Inside one link of a robot's folding arm, a pair of these parts ties the root pivot to two hydraulic cylinders. Datum: the root axis, x along the link, y up, in mm.

- Root tube: 48 outside, at (0, 0), welded in.
- Pin of the cylinder that moves this link: 20 diameter, at (88, −64).
- Pin of the next link's cylinder: 20 diameter, at (123, −35).
- Both cylinder eyes are 26 wide; the pair stands 27 apart.
- The link's steel top plate has its underside at y = 18.96. A cross wall stands at x = 139.2 to 144 and will be slotted to suit.
- Behind the root axis stay within 35 of it, as the previous link ends there. The link's floor is at y = −110.
- Each cylinder pushes with 20.1 kN and pulls with 14.0 kN, shared by the pair.

24 a year.

One plate holds all three axes, so this link's own cylinder bears on the root pivot without going through the thin box. The next link's cylinder works against the pivot at this link's far end, so its force does go through the box, and the welds to top plate and cross wall pass it on. I laser cut it from 6.35 mm S355, which welds to the tube, top plate and cross wall.

Each pin loads a plate with 10 kN, or 79 MPa in a 20 mm hole. Below the lower pin 12 mm of metal is left. Beyond the upper one there are 11 mm, where the pull of 7.0 kN a plate shears two strips at 50 MPa. Between the two holes there are 25 mm.

The upper edge lies along the top plate for a long weld, and the far end reaches through the cross wall to x = 144. Round the tube a lobe of 30 mm radius leaves room for the weld and stays inside the 35 mm limit.

The tube's hole is cut 0.2 mm large. The pin holes are drawn at their finished 20 mm. The laser cuts them at 19 mm, and they are reamed in line once the pair is welded.

CAD program (FreeCAD, mm):

```python
"""Middle arm lug."""

import FreeCAD as App
import Part
from FreeCAD import Vector

T3 = 3.04
T6 = 6.35
CUT_PLAY = 0.2
BACK = 22
LENGTH, PIN, EYE, EYE_PIN = 500, 30, (88, -64), 20
TUBE_WALL = 9
LOBE = 6
RAM_PIN = 20
SECOND_ANCHOR = (-377, -35)  # from the joint that the cylinder works, which leaves it about 150 to 170 mm over its stroke


def outline(*corners):
    """A plate through corners (x, y); a corner (x, y, r) is rounded."""
    points = [Vector(corner[0], corner[1], 0) for corner in corners]
    plate = Part.Face(Part.makePolygon(points + points[:1])).extrude(Vector(0, 0, T6))
    for corner in corners:
        if len(corner) > 2:
            x, y, radius = corner
            middle = Vector(x, y, T6 / 2)
            edges = [e for e in plate.Edges if e.CenterOfMass.distanceToPoint(middle) < 1e-3]
            plate = plate.makeFillet(radius, edges)
    return plate


def holes(part, diameter, points):
    """Holes right through, along z."""
    for x, y in points:
        part = part.cut(Part.makeCylinder(diameter / 2, T6 + 2, Vector(x, y, -1)))
    return part


def link_lug():
    """One of the two plates that tie the root tube to the cylinder pins."""
    (x, y), rim, roof = EYE, EYE_PIN / 2 + 12, BACK - T3
    tube_d = PIN + 2 * TUBE_WALL
    end = (SECOND_ANCHOR[0] + LENGTH, SECOND_ANCHOR[1])
    last = end[0] + 21
    tail = (last, end[1] - 21, 18)
    part = outline((0, 0), (12, -33, 10), (x - rim + 4, y - rim, rim - 2), (x + rim, y - rim, rim), tail, (last, roof), (0, roof))
    part = part.fuse(Part.makeCylinder(tube_d / 2 + LOBE, T6)).removeSplitter()
    part = holes(part, tube_d + CUT_PLAY, [(0, 0)])
    part = holes(part, EYE_PIN, [EYE])
    part = holes(part, RAM_PIN, [end])
    return part


result = link_lug()
Part.show(result)
```
